- Takes the torque of a robot's shoulder reducer, in air, out to the arm, in vacuum.
- Datum: shoulder axis, reducer's mounting face; mm.
- Reducer output: face at z = 32, 134 across, 4 proud of the fixed housing round it, twelve M8 threads on a 100 circle. Its hollow input shaft, 62 across, stands 1 proud of that face and turns fast.
- Rotary seal: bore 75, from z = 65 to 135, clamped on the shaft.
- The hub round the shaft's lower end has a 150 bore.
- Arm's drive bar: seat at z = 141 with a 75 pilot; a 0.2 friction shim (coefficient 0.5) lies between.
- Torque: 755 N m peak, 820 when the brake slams. No play allowed. Tilting is carried elsewhere.
- Up to 80 °C. A dozen a year.

The shaft is also part of the vacuum wall, so it is solid: a bore would need a seal of its own. I turn it from 304 bar, which doesn't rust and takes the 0.8 µm finish that the seal's seat wants.

At 75 mm the torque is no strain: 820 N m gives about 10 MPa. The joints decide the shape. At the top, twelve M8 screws on a 59 mm circle press the bar on the shim. At 12 kN each they hold 12 x 12 x 0.5 x 29.5 mm = 2.1 kN m by friction, without the play of a key. These screws must be vented, as their blind holes open into vacuum, and silver-plated, as dry stainless screws seize in 304.

At the bottom a 144 mm flange, 10 thick, takes the reducer's twelve screws. A 3 mm skirt fits over the output's rim and centres it, and the flange keeps 3 mm from the hub. A 66 mm recess, 3 deep, clears the fast input shaft. The shaft ends at z = 140.8, so the shim fills the rest.

The part in build123d (millimetres):

```python
"""Short output shaft."""

import math
from collections import namedtuple
from build123d import *

UP = (0, 0, 1)
BELOW = (Align.CENTER, Align.CENTER, Align.MAX)


def polar(radius, angle, x=0, y=0):
    return x + radius * math.cos(math.radians(angle)), y + radius * math.sin(math.radians(angle))


def ring(circle, count, start=0, x=0, y=0):
    """Points evenly spaced on a bolt circle of that diameter."""
    return [polar(circle / 2, start + 360 * k / count, x, y) for k in range(count)]


Thread = namedtuple("Thread", "pitch core clear bore head key")
M = {3: Thread(0.5, 2.5, 3.4, 6.5, 5.5, 2.5), 4: Thread(0.7, 3.3, 4.5, 8, 7, 3), 5: Thread(0.8, 4.2, 5.5, 9.5, 8.5, 4), 6: Thread(1, 5, 6.6, 11, 10, 5),
     8: Thread(1.25, 6.8, 9, 14, 13, 6), 10: Thread(1.5, 8.5, 11, 17.5, 16, 8), 12: Thread(1.75, 10.2, 13.5, 20, 18, 10)}
FIT = 0.04  # play of a spigot in its H7 seat
C = 0.8  # lead-in chamfer on spigots and bores
Ferro = namedtuple("Ferro", "shaft pilot body flange thick height sleeve screws m")
SHOULDER_FERRO = Ferro(75, 100, 120, 156, 10, 48, 60, ring(138, 6), 6)
PILOT = 3
TURRET_TOP = 1005
RISE = {1: 0, -1: 100}  # of the right and the left upper arm
WAVE_OUT_D = 134
WAVE_OUT_Z = 32
WAVE_SHAFT_D = 62
WAVE_OUT_SCREWS = ring(100, 12)
OUTPUT_FLANGE_D = 144
OUTPUT_FLANGE_T = 10
BAR_Z = 103
BAR_CENTRE_SCREWS = ring(59, 12)
SHIM_T = 0.2
UPPER_Z = 1040


def spots(points, level, way=UP):
    """Places on the face at that level which looks toward way. A point gives the two other coordinates, in the order x, y, z."""
    axis = [abs(k) for k in way].index(1)
    return [Location(Plane((*p[:axis], level, *p[axis:]), z_dir=way)) for p in points]


def holes(places, d, depth):
    with Locations(*places):
        Cylinder(d / 2, depth, align=BELOW, mode=Mode.SUBTRACT)


def tapped(places, m, depth=None):
    """Blind threads, two diameters deep unless stated, with the tap drill running on below them."""
    holes(places, m, depth or 2 * m)
    holes(places, M[m].core, (depth or 2 * m) + 2.5 * M[m].pitch)


def rounded(points, radius=0):
    """A polygon with round corners; a third number gives a corner a radius of its own."""
    with BuildSketch() as sketch:
        corners = [p[:2] for p in points]
        clockwise = sum(a[0] * b[1] - a[1] * b[0] for a, b in zip(corners, corners[1:] + corners[:1])) < 0
        Polygon(*(corners[::-1] if clockwise else corners), align=None)
        for x, y, r in ((*p, radius)[:3] for p in points):
            if r:
                fillet(sketch.vertices().sort_by_distance((x, y, 0))[0], r)
    return sketch.sketch


def bevelled(section):
    """The corners (radius, z) of a turned section; a third number is a chamfer there."""
    corners = []
    for before, point, after in zip(section[-1:] + section, section, section[1:] + section[:1]):
        for other in (before, after) if len(point) > 2 else ():
            share = point[2] / math.dist(point[:2], other[:2])
            corners.append((point[0] + share * (other[0] - point[0]), point[1] + share * (other[1] - point[1])))
        corners += [point] * (len(point) == 2)
    return corners


def spin(section, mode=Mode.ADD):
    revolve(Plane.XZ * rounded(bevelled(section)), Axis.Z, mode=mode)


def shaft_top(rise):
    return UPPER_Z - TURRET_TOP + BAR_Z + PILOT - SHIM_T + rise


def output_shaft_section(rise):
    low, face, shaft, pilot = WAVE_OUT_Z - PILOT, WAVE_OUT_Z + OUTPUT_FLANGE_T, (SHOULDER_FERRO.shaft - FIT) / 2, (WAVE_OUT_D + FIT) / 2
    return [(0, WAVE_OUT_Z + 3), (WAVE_SHAFT_D / 2 + 2, WAVE_OUT_Z + 3), (WAVE_SHAFT_D / 2 + 2, WAVE_OUT_Z), (pilot, WAVE_OUT_Z), (pilot, low, C), (OUTPUT_FLANGE_D / 2, low, C),
            (OUTPUT_FLANGE_D / 2, face, C), (shaft + 2, face), (shaft, face + 2), (shaft, shaft_top(rise), C), (0, shaft_top(rise))]


rise = RISE[1]

with BuildPart() as part:
    spin(output_shaft_section(rise))
    holes(spots(WAVE_OUT_SCREWS, WAVE_OUT_Z + OUTPUT_FLANGE_T), M[8].clear, OUTPUT_FLANGE_T)
    tapped(spots(BAR_CENTRE_SCREWS, shaft_top(rise)), 8, 19)

result = part.part
```
